Three of these turn the pad holder of a floor scrubber, and let a cleaner take it off by a twist of 20°.

They stand on a 110 mm pitch circle on an acetal floor 16 mm thick, which can be tapped. Measured up from that floor, the driving plate lies from 6 to 10 mm. Each lug enters it through a 19 mm hole and slides into a slot 10.8 mm wide. In work the holder tilts by 2° each way about the centre and must not bind on the plate. When the deck lifts, the holder hangs from the lugs.

Peak torque is 40 Nm over all three. They live in water and detergent. Order quantity is 300 a year.

Each lug takes 40 / (3 × 0.055) = 242 N, and must leave the plate free to tilt. At a radius of 55 mm, 2° moves the plate by 1.9 mm, so I leave 2.5 mm above and below it. That gives a 9 mm neck between a collar 3.5 mm high and the head.

It is turned from stainless 303 bar, which cuts freely and stands the water. The neck is 10 mm for the 10.8 mm slot. The 16 mm head passes the 19 mm hole and cannot pass the slot; its top tapers to 9 mm, so it finds the hole. Two flats at 13 mm take a spanner.

An M8 stud 15 mm long, threaded over 12 mm, uses nearly all the acetal, and the 20 mm collar spreads the load on it. The weakest section is the 6 mm thread relief: 242 N × 11 mm gives about 125 MPa there, even without the collar's help.

CAD program (build123d, mm):

```python
"""Drive lug."""

import math
from build123d import *

LUG_NECK = 10
LUG_HEAD = 16
CLUTCH_Z = 50
CLUTCH_T = 4
LUG_PLAY = 2.5
CUP_Z = (28, 44, 62, 74)


def outline(points, grow=0):
    """A face through corners (x, y) or (x, y, radius), grown outward by grow."""
    spots = [Vector(*p[:2]) for p in points]
    sense = math.copysign(1, sum(a.cross(b).Z for a, b in zip(spots, spots[1:] + spots[:1])))
    corners = []
    for k, point in enumerate(points):
        into, out = (spots[k] - spots[k - 1]).normalized(), (spots[(k + 1) % len(spots)] - spots[k]).normalized()
        turn = math.atan2(into.cross(out).Z, into.dot(out))
        middle = (into + out).normalized()
        outward = Vector(middle.Y, -middle.X) * sense
        convex = math.copysign(1, turn * sense)
        tip = spots[k] + outward * (grow / math.cos(turn / 2))
        radius = max(point[2] + grow * convex, 0) if len(point) > 2 else 0
        run = radius * math.tan(abs(turn) / 2)
        corners.append((tip - into * run, tip - outward * (convex * radius * (1 / math.cos(turn / 2) - 1)), tip + out * run))
    edges = []
    for (start, crest, end), following in zip(corners, corners[1:] + corners[:1]):
        if (end - start).length > 1e-6:
            edges.append(Edge.make_three_point_arc(start, crest, end))
        if (following[0] - end).length > 1e-6:
            edges.append(Edge.make_line(end, following[0]))
    face = Face(Wire(edges))
    return face if face.normal_at().Z > 0 else -face


def brick(x0, x1, y0, y1, z0, z1):
    return Solid.make_box(x1 - x0, y1 - y0, z1 - z0, Plane((x0, y0, z0)))


def cut(*tools):
    add(list(tools), mode=Mode.SUBTRACT)


def turned(profile):
    """Revolves (radius, z) about Z."""
    revolve(Plane.XZ.location * outline(profile), Axis.Z)


SIDES = (-1, 1)
LUG_THREAD, LUG_FLATS, LUG_COLLAR = 15, 13, CLUTCH_Z - LUG_PLAY - CUP_Z[1]
LUG_NECK_TOP = LUG_COLLAR + CLUTCH_T + 2 * LUG_PLAY
LUG_TOP, LUG_TAPER = LUG_NECK_TOP + 7, (3.5, 4.5)

with BuildPart() as part:
    turned([(0, -LUG_THREAD), (3, -LUG_THREAD), (4, 1 - LUG_THREAD), (4, -3), (3, -3), (3, 0), (10, 0), (10, LUG_COLLAR), (LUG_NECK / 2, LUG_COLLAR), (LUG_NECK / 2, LUG_NECK_TOP),
            (LUG_HEAD / 2, LUG_NECK_TOP), (LUG_HEAD / 2, LUG_TOP - LUG_TAPER[1]), (LUG_HEAD / 2 - LUG_TAPER[0], LUG_TOP), (0, LUG_TOP)])
    cut(*[brick(-10, 10, s * (LUG_FLATS / 2 + 2) - 2, s * (LUG_FLATS / 2 + 2) + 2, LUG_NECK_TOP - 0.2, LUG_TOP) for s in SIDES])

result = part.part
```
